Between a drone's body and each front rotor pod runs a bare 17 mm steel tube that turns through 95° with the pod. It needs a streamlined cover that stays level. The tube carries the rotor's thrust; your part carries only its own air load, about 3 N.

Measure along the tube from the outer face of the metal bearing plate at the body. The pod's side is at 190.6 mm and turns, so keep clear of it. An M3 rod stands out from the plate, 17.5 mm ahead of the tube's axis, and ends at 187.6 mm. A 4 mm high lock nut goes on it. To steady the outer end on the tube we have a plain bush, 19 mm outside, 17.06 bore and 15 long.

The airflow comes from the front in cruise and from above in hover. Left and right should be the same piece. 48 a year.

Covering a turning tube takes little strength, so this is a hollow shell in printed PA12. It is 188.65 mm long, which leaves 2 mm to the turning pod.

The section is an oval of 84 x 22 mm, its middle 8 mm ahead of the tube. The bush sets the thickness: a 19.2 mm seat leaves about 1.2 mm of nylon above and below. The oval is symmetric top to bottom, so one shape serves both sides.

The bush seat is 15 mm deep in the outer end, in a solid block. Its 0.1 mm gap all round lets the bush be bonded in line with the tube itself, so the print's scatter doesn't make it bind.

The M3 rod pulls the cover against the bearing plate. Its nut sits in a 9 mm recess, 6 mm deep, clear of the pod. A lock nut needs at least one thread (0.5 mm) showing to grip fully. In a recess 5 mm deep the nut's top would come to 187.65 mm, level with the rod's end; at 6 mm it comes to 186.65 mm, so the rod shows by about 0.95 mm and still ends 1 mm inside the cover. The squeeze would buckle thin walls, so a 1.2 mm web beside the rod runs the full length. The root end is open and lets the powder out.

The model, in CadQuery:

```python
"""Front pylon."""

import cadquery as cq

WALL = 1.2
PLAY = 0.2
LEAD_IN = 0.3
FLOOR, POD_X = 72, 303
TUBE_D = 16.99
PYLON_BUSH = (19, 17.06, 15)  # outside, bore, length
PYLON_CHORD, PYLON_THICK, PYLON_LEAD, PYLON_GAP = 84, 22, 8, 2  # its middle lies PYLON_LEAD ahead of the tube
POD_R = 34
PLATE = 6.35
TIE_ROD_AT = -17.5
NUT_RECESS = 6  # lets the tie rod show past its 4 high lock nut

length = POD_X - POD_R - PYLON_GAP - FLOOR - PLATE
middle = (-PYLON_LEAD, 0, 0)
bush_room = PYLON_BUSH[2] + WALL

room = (
    cq.Workplane("XY", origin=middle)
    .ellipse((PYLON_CHORD - 5) / 2, (PYLON_THICK - 2.2) / 2)
    .extrude(length - 2)
    .cut(
        cq.Workplane("XY", origin=(TIE_ROD_AT, 0, length))
        .circle(12 / 2)
        .extrude(-(NUT_RECESS + 3))
    )
    .cut(
        cq.Workplane("XY", origin=(0, 0, length - bush_room))
        .box(PYLON_BUSH[0] + 3, 30, bush_room, centered=(True, True, False))
    )
    .cut(
        cq.Workplane("XY", origin=(TIE_ROD_AT + 4.5, 0, 0))
        .box(1.2, 30, length, centered=(True, True, False))
    )  # web that takes the tie rod's squeeze
)

fairing = (
    cq.Workplane("XY", origin=middle)
    .ellipse(PYLON_CHORD / 2, PYLON_THICK / 2)
    .extrude(length)
    .cut(room)
    .faces(">Z")
    .workplane(origin=(0, 0, length))
    .hole(PYLON_BUSH[0] + PLAY, PYLON_BUSH[2])
    .faces(">Z")
    .edges("%CIRCLE")
    .chamfer(LEAD_IN)
    .faces(">Z")
    .workplane(origin=(0, 0, length))
    .hole(TUBE_D + 1, PYLON_BUSH[2] + 2)
    .faces(">Z")
    .workplane(origin=(TIE_ROD_AT, 0, length))
    .cboreHole(3.4, 9, NUT_RECESS, NUT_RECESS + 4)
)

result = fairing
```
